A folding rotor arm turns on this pin, between two plates. Heights are from the arm's middle.

- Upper plate: 13 mm hole, from 23.0 to 26.04.
- Two ball bearings, 10 mm bore, centred at 17.5 and -19.5, with a spacer between their inner rings. The stack runs from 20.5 to -22.5 and must be clamped.
- Below it, a bush in the lower plate has a 10.04 mm bore. Its floor, at -28.04, has a hole for an M6 screw from below.
- For service the pin leaves upward, through a 20 mm hole in a floor at 59.
- Load: 85 N of thrust, 360 mm out on the arm.
- Only the upper end can be reached to stop the pin from turning.
- Open to rain. 240 a year.

The arm's moment is 85 x 0.36 = 31 N m, or 600 N at each plate. Each plate is about 7 mm from a bearing's centre, so the pin bends with 4.2 N m. A 10 mm shank with its 6 mm thread sees 49 MPa there, and 303 stainless yields at about 240. It also stands the rain and turns freely.

A 17 mm head rests on the upper plate and still passes the 20 mm hole. Below it a 12.97 mm shoulder fills the plate and ends at 20.5, on the upper bearing. The shank stops 0.5 mm above the bush's floor, so the screw clamps the rings and not the pin's end.

One 5 mm hole right through is the core for the M6 thread. In the head it is opened out for a 6 mm hexagon, broached 5 mm deep. A key there holds the pin.

The model, in CadQuery:

```python
"""Pivot pin."""

import cadquery as cq

ARM_Z = 241
CLEVIS = (216, 264)
CLEVIS_PLATE = 3.04
CLEVIS_HOLE = 13
CLEVIS_TOP = CLEVIS[1] + CLEVIS_PLATE
PIVOT_BEARING, PIVOT_SEATS = (10, 22, 6, 13.8, 14.3), (-22.5, 14.5)  # 6900: bore, outside, width, between the rings

SPIGOT_TOP = PIVOT_SEATS[1] + PIVOT_BEARING[2]
PIN_HEAD, PIN_THREAD, PIN_WAY, PIN_KEY = (17, 2), 14, 5, (6, 5)  # a 6 key in its head holds the pin while its screw is turned
PIN_PROFILE = [  # heights from the arm's middle
    (0, CLEVIS_TOP - ARM_Z + PIN_HEAD[1]), (PIN_HEAD[0] / 2 - 0.5, CLEVIS_TOP - ARM_Z + PIN_HEAD[1]), (PIN_HEAD[0] / 2, CLEVIS_TOP - ARM_Z + PIN_HEAD[1] - 0.5),
    (PIN_HEAD[0] / 2, CLEVIS_TOP - ARM_Z), (CLEVIS_HOLE / 2 - 0.015, CLEVIS_TOP - ARM_Z), (CLEVIS_HOLE / 2 - 0.015, SPIGOT_TOP), (PIVOT_BEARING[0] / 2, SPIGOT_TOP),
    (PIVOT_BEARING[0] / 2, CLEVIS[0] - ARM_Z - 2), (PIVOT_BEARING[0] / 2 - 0.5, CLEVIS[0] - ARM_Z - 2.5), (3, CLEVIS[0] - ARM_Z - 2.5),
    (3, CLEVIS[0] - ARM_Z - 2.5 + PIN_THREAD), (0, CLEVIS[0] - ARM_Z - 2.5 + PIN_THREAD)]

pin = (
    cq.Workplane("XZ")
    .polyline(PIN_PROFILE)
    .close()
    .revolve(360, (0, 0), (0, 1))
    .faces(">Z")
    .workplane(origin=(0, 0, 0))
    .hole(PIN_WAY)
)
hex_socket = (
    cq.Workplane("XY", origin=(0, 0, PIN_PROFILE[0][1]))
    .polygon(6, PIN_KEY[0], circumscribed=True)
    .extrude(-PIN_KEY[1])
    .rotate((0, 0, 0), (0, 0, 1), 30)
)

result = pin.cut(hex_socket)
```
